This is one long side of a welding cart's cabinet, where the air leaves and the leads pass. Seen from outside, x counts from the cart's middle and height from the ground, in mm.

- It fills the side between the end sheets at x ±509, from height 204.5 to 778.5. The end sheets include the rounded corners.
- Exhaust fan, 280 square, throat 260, 1,000 m³/h, at (-50, 588); M5 threads on a 262 square; 13 lead boss 118 left of its axis and 102 above.
- Cable glands: M40 at (-482, 738), M32 at (-130, 400), M25 at (470, 718).
- Hose grommet for a 26 hole at (-445, 530); 16 push button at (-482, 600).
- Gas cylinder supports at x -310, heights 300 and 735, push with about 110 N; two uprights behind share this.
- Indoors, spatter and dust; 120 a year.

Since the corners belong to the end sheets, this side can stay a flat blank of 1,018 × 574 mm, cut by laser with every opening in one pass and never bent. DC01 sheet of 1.52 mm is enough, because the uprights behind it carry the cylinder's push.

The fan gets its full 260 mm throat. At 1,000 m³/h the air leaves at 0.278 / 0.053 = 5.2 m/s, and a smaller hole would only throttle it. Its four 5.5 mm screw holes and the 14 mm lead hole lie outside that circle.

Gland holes are 0.5 mm over their threads: 40.5, 32.5 and 25.5 mm. The button's hole is 16.2 mm. The M40 hole leaves a strip of only 6.8 mm to the sheet's end, its weakest place. Powder coating follows welding.

The model, in CadQuery:

```python
"""Far skin."""

import cadquery as cq

SKIN = 1.52
SHELL_H, SEAM_X = 574, 509
CASTOR_H = 160
BOLSTER_H = 25.4
FLOOR_T, PAD_T = 6.35, 12.7
FLOOR_Z = CASTOR_H + PAD_T + BOLSTER_H + FLOOR_T
LEAD_GROMMET_D = 26
INLET_AT, WORK_LEAD_AT, GAS_HOSE_AT, ARM_CABLE_AT, RESET_AT = (-482, 738), (-130, 400), (-445, 530), (470, 718), (-482, 600)  # on the far skin
EXHAUST_AT = (-50, 588)
EXHAUST_D = 260
EXHAUST_HOLES = 262
EXHAUST_LEAD = (-118, 102)
MAINS_GLAND = 40
LEAD_GLAND = 32
ARM_GLAND = 25
CLEARANCE = {2.5: 2.9, 3: 3.4, 4: 4.5, 5: 5.5, 6: 6.6, 8: 9, 10: 11}


def side_sheet():
    return (
        cq.Workplane("XY")
        .moveTo(0, FLOOR_Z + SHELL_H / 2)
        .rect(2 * SEAM_X, SHELL_H)
        .extrude(-SKIN)
    )


skin = (
    side_sheet()
    .pushPoints([INLET_AT]).hole(MAINS_GLAND + 0.5)
    .pushPoints([WORK_LEAD_AT]).hole(LEAD_GLAND + 0.5)
    .pushPoints([GAS_HOSE_AT]).hole(LEAD_GROMMET_D)
    .pushPoints([ARM_CABLE_AT]).hole(ARM_GLAND + 0.5)
    .pushPoints([RESET_AT]).hole(16.2)
    .center(*EXHAUST_AT).hole(EXHAUST_D)
    .rarray(EXHAUST_HOLES, EXHAUST_HOLES, 2, 2).hole(CLEARANCE[5])
    .pushPoints([EXHAUST_LEAD]).hole(14)
)

result = skin
```
